Three electrical cabinets stand side by side on a container's 4 mm steel floor, which can't be reached from below. Two equal bearers, one under the front bolts and one under the rear bolts, carry and anchor them.

- Datum: the middle of the centre cabinet. The cabinets are 920 mm apart.
- Each cabinet has bolts 370 mm left and right of its own middle: M12 x 20, through a 3 mm base.
- The heaviest cabinet weighs 450 kg, shared by four bolts.
- Cross members under the floor lie 742 mm apart.
- A guard stands 1670 mm to the left, and a gas cylinder begins 1610 mm to the right.
- The cabinets arrive after the floor has been painted.
- 400 bearers a year.

Nuts under the floor are out of reach, so the threads have to be in the bearer itself. That calls for a solid section. I use flat bar of S235, 60 x 20 mm, sawn to length, drilled and tapped M12, then welded to the floor and painted.

The thickness follows from the bolt: 20 mm less the 3 mm base leaves 17 mm of thread, and its end stays inside the bar, clear of the floor plate.

One bar for all three cabinets keeps their bolts in line. Its six holes lie 370, 550 and 1290 mm to each side of the middle. With 80 mm beyond the last hole it is 2740 mm long, well short of guard and cylinder.

It also bridges the thin floor between the cross members. A quarter of 450 kg is 1.1 kN. Two neighbouring cabinets' corners, 180 mm apart, give some 100 MPa at a hole, even in the middle of a 742 mm span.

CAD program (FreeCAD, mm):

```python
"""Cabinet bearer."""

import FreeCAD as App
import Part
from FreeCAD import Vector


def pair(apart, middle=0):
    return (middle - apart / 2, middle + apart / 2)


ENTRY = (3350, 1800)  # site cables come up through the floor
CAB_X = [ENTRY[0] + 920 * k for k in range(3)]
BEARER_W, BEARER_T = 60, 20
CAB_BOLT_X = pair(740)

holes = [x - CAB_X[1] + dx for x in CAB_X for dx in CAB_BOLT_X]

x0, x1 = min(holes) - 80, max(holes) + 80
bearer = Part.makeBox(x1 - x0, BEARER_W, BEARER_T, Vector(x0, -BEARER_W / 2, 0))
bearer = bearer.cut([Part.makeCylinder(12 / 2, BEARER_T + 2, Vector(x, 0, -1)) for x in holes])

result = bearer
Part.show(result)
```
